A toy space gun is made in two halves that meet on its middle plane. This is the left one; 100,000 a year. Distances run forward along the barrel's axis from a point square above the fist's cross peg.

- The fist has a slot 14.3 mm wide and 8.3 mm thick, which runs from 7.75 mm behind that point to 6.55 mm ahead of it, and a 5.6 mm peg 28 mm below the barrel's axis.
- A red tip shines at the muzzle: its body is 12.8 mm across, its flange 14.3 mm across and 1.2 mm thick, with the flange's back at 36.7 mm.
- Behind it a 5 mm LED must sit on the axis. Its collar, 5.8 mm across and 1 mm thick, starts at 34.2 mm.
- Two 1 mm leads come up from the fist to the LED.
- A child may pull the tip with 70 N along the barrel. Neither tip nor LED may come out.
- No sharp edges; it should look like a heavy ray gun from both sides.

Tip and LED are both wider at the back than in front, so the gun closes round them and needs no other fixing for either. This half is moulded in ABS with walls mostly 1.6 mm thick.

The muzzle opening is 13 mm across and holds back the 14.3 mm flange. A 70 N pull on that ring of 28 mm² is 2.5 MPa. Two cross ribs with half holes, 5.2 and 4 mm, trap the LED's collar and centre it; the front one also keeps the tip from sliding in.

The tang is 14 mm wide and makes 8 mm with the other half, which leaves 0.15 mm a side in the fist. Its 5.8 mm hole takes the peg. It is hollow and open below, so the leads pass inside. One 2.6 mm screw above the tang's rear edge has its head sunk in a well here, and cement closes the seam at the muzzle, where no screw fits. The round guard's outer edges are rounded to 1 mm. The receiver, tang, sight, side plate and knob are rounded to 0.5 mm: left square, the side plate's rear corner alone would stand out 1.5 mm behind the receiver as a ridge of 68°, which the brief forbids. The small ribs, the rail, the step beside the side plate, the muzzle's rim, the raised band behind it and the ring round the screw are rounded to 0.3 mm, and the mouth of the screw's well is bevelled by as much. Only the edges on the seam, those of the holes that the tip and the peg fill, and the inner ones at the tang's open end, which the fist hides, stay square. The right half's designer is asked for the same roundings, so that the two outlines meet at the seam.

The model, in CadQuery:

```python
"""Gun left. x runs forward on the barrel's axis, y down, and this half lies on +z. The origin is 25.4 mm ahead of the point above the fist's peg."""

import math
import cadquery as cq

WALL = 1.6
DRAFT = 1.0
RIB_DRAFT = 0.6
PLAY = 0.2
CLEAR_D = 2.9
BOSS_D, WELL_D, WELL_BORE, SPIGOT, WELL_FLOOR = 5.2, 8.2, 5.5, 1.0, 1.6
THROUGH = 45  # ribs and posts are drawn this far from the seam, and end at the skin
GUARD = (34, 29)
GUARD_T = 3.6
GUARD_EDGE = 1
BODY_EDGE, TRIM_EDGE = 0.5, 0.3  # roundings of the large pieces and of the small ones
BARREL_D = 19
BARREL_L = 14.5
TIP_D = 12.8
RECEIVER, RECEIVER_W = [(-1, -6), (-27, -7.5), (-41, -7.5), (-41, 13), (-20, 13), (-1, 8.5)], 16
SIGHT, SIGHT_W = [(-31.5, -5), (-33, -12.5), (-37, -12.5), (-37.5, -5)], 17.5
SIDE_PLATE, SIDE_PLATE_W = [(-35.5, -9.5), (-42.5, 11), (-24, 10)], 20
SIDE_PLATE_RIM, RAIL, RAIL_W, SCREW_RING = (1.4, 18.4), [(-2, 5.4), (-27, 8.6), (-27, 11), (-2, 7.8)], 17.6, (7.6, 0.4)
GUN_RIBS, KNOB_U, KNOB_V, KNOB_D, GUN_SCREW = [-7 - 2.6 * i for i in range(8)], -48, -0.5, 16, (-33.5, 3.5)
TANG_U = (-33, -19)
TANG_END = 34
TANG_T = 4
TANG_PEG = (-25.4, 28)
TANG_PEG_D = 5.6
TIP_FLANGE_U = (11.3, 12.5)
GUN_LAMP_U = 8.8


def lean(height, angle=DRAFT):
    return abs(height) * math.tan(math.radians(angle))


def oblong(u0, u1, v0, v1):
    return [(u0, v0), (u1, v0), (u1, v1), (u0, v1)]


def prism(points, h0, h1, draft=DRAFT):
    """A polygon extruded from h0 to h1; it narrows by the draft on the way."""
    return cq.Workplane("XY", origin=(0, 0, h0)).polyline(points).close().extrude(h1 - h0, taper=draft)


def post(at, d, h0, h1, draft=DRAFT):
    """A round post or core pin, d across at h0, which grows by the draft on the way to h1."""
    direction = cq.Vector(0, 0, math.copysign(1, h1 - h0))
    return cq.Workplane(obj=cq.Solid.makeCone(d / 2, d / 2 + lean(h1 - h0, draft), abs(h1 - h0), cq.Vector(*at, h0), direction))


def turned(profile):
    """Points (along, radius) revolved about x; only the half on +z."""
    return cq.Workplane("XY").polyline(profile).close().revolve(180, (0, 0, 0), (1, 0, 0))


def eased(body, radius, above=1.0):
    """The piece with its edges rounded, but for those on the seam or less than `above` from it."""
    if not radius:
        return body
    return body.edges().filter(lambda edge: abs(edge.positionAt(0.5).z) > above).fillet(radius)


def gun_form(wall=0.0):
    receiver = cq.Workplane("XY").polyline(RECEIVER).close()
    if wall:
        receiver = receiver.offset2D(-wall, "intersection")
    form = eased(receiver.extrude(RECEIVER_W / 2 - wall, taper=3), BODY_EDGE * (not wall))
    r = BARREL_D / 2 - 0.8 - 0.8 * wall
    barrel = turned([(-8, 0), (-7.8, 4.8 - wall), (-2 + wall, 4.8 - wall), (-1.8 + wall, r), (BARREL_L - wall - 0.2, r), (BARREL_L - wall, 0)])
    tang = prism(oblong(TANG_U[0] + wall, TANG_U[1] - wall, 8, TANG_END + wall), 0, TANG_T - wall)
    return form.union(eased(barrel, TRIM_EDGE * (not wall), 5)).union(eased(tang, BODY_EDGE * (not wall)))


guard = (
    cq.Workplane("ZY", origin=(2, 0, 0))
    .ellipse(GUARD[0] / 2, GUARD[1] / 2)
    .extrude(2 + GUARD_T)
    .intersect(prism(oblong(0.8 - GUARD_T, 0.8, -20, 20), 0, 20, 2))
)
guard = guard.edges().filter(lambda edge: abs(edge.positionAt(0.5).z) > 1 and edge.Length() > GUARD_T).fillet(GUARD_EDGE)

outside = gun_form().union(guard)
muzzle = turned([(BARREL_L - 3.6, 0), (BARREL_L - 3.2, BARREL_D / 2), (BARREL_L - 0.8, BARREL_D / 2), (BARREL_L - 0.4, 0)])
outside = outside.union(eased(muzzle, TRIM_EDGE, 5))
outside = outside.union(eased(prism(SIGHT, 0, SIGHT_W / 2, 2), BODY_EDGE))
outside = outside.union(eased(prism(SIDE_PLATE, 0, SIDE_PLATE_W / 2, 3), BODY_EDGE))
rim = prism([(u + SIDE_PLATE_RIM[0], v) for u, v in SIDE_PLATE], RECEIVER_W / 2 - 1, SIDE_PLATE_RIM[1] / 2, 2)
outside = outside.union(eased(rim.intersect(prism(oblong(-45, 0, -6.5, 9), 0, 12)), TRIM_EDGE))
outside = outside.union(eased(prism(RAIL, RECEIVER_W / 2 - 1, RAIL_W / 2, 3), TRIM_EDGE))
# the ring's foot goes into the side plate, whose rounding it just reaches
top = SIDE_PLATE_W / 2 + SCREW_RING[1]
outside = outside.union(eased(post(GUN_SCREW, SCREW_RING[0], top, SIDE_PLATE_W / 2 - BODY_EDGE, 20), TRIM_EDGE, SIDE_PLATE_W / 2))
for u in GUN_RIBS:
    outside = outside.union(eased(prism(oblong(u - 0.7, u + 0.7, -6.9 + u * 0.058, -5), 0, 5.5), TRIM_EDGE))
r = KNOB_D / 2
knob = turned(
    [(KNOB_U - 1, 0), (KNOB_U - 1, r - 2.4), (KNOB_U + 1.4, r), (KNOB_U + 2.6, r), (KNOB_U + 3.4, 3.6), (-40, 3.6), (-40, 0)]
).translate((0, KNOB_V, 0))
outside = outside.union(eased(knob.intersect(prism(oblong(KNOB_U, 0, -20, 20), -1, 20)), BODY_EDGE, 4))

# the room inside, less what the screw's well and the lamp's ribs take
room = gun_form(WALL).cut(post(GUN_SCREW, WELL_D, 0, THROUGH, RIB_DRAFT))
for u, hole in ((GUN_LAMP_U + 1.1, 5.2), (GUN_LAMP_U - 1.35, 4)):
    g = lean(10, RIB_DRAFT)
    rib = (
        cq.Workplane("XZ")
        .polyline([(u + 0.05, 0), (u + 1.2, 0), (u + 1.2 + g, 10), (u + 0.05 - g, 10)])
        .close()
        .extrude(10, both=True)
    )
    room = room.cut(rib.cut(cq.Workplane("YZ", origin=(u - 1, 0, 0)).circle(hole / 2).extrude(3)))

shell = outside.cut(room)
shell = shell.cut(cq.Workplane("YZ", origin=(TIP_FLANGE_U[1] - 0.5, 0, 0)).circle(TIP_D / 2 + 0.1).extrude(8))
shell = shell.cut(post(GUN_SCREW, BOSS_D + 0.2, SPIGOT, -0.1, 8))
shell = shell.cut(cq.Workplane("XY", origin=(*GUN_SCREW, 0)).circle(CLEAR_D / 2).extrude(4))
shell = shell.cut(post(GUN_SCREW, WELL_BORE, SPIGOT + WELL_FLOOR, 60, RIB_DRAFT))
# a bevel round the well's mouth
shell = shell.cut(post(GUN_SCREW, WELL_BORE, top - TRIM_EDGE - 0.1, top + 0.1, 45))
shell = shell.cut(cq.Workplane("XY", origin=(*TANG_PEG, 0)).circle((TANG_PEG_D + PLAY) / 2).extrude(6, both=True))

result = shell
```
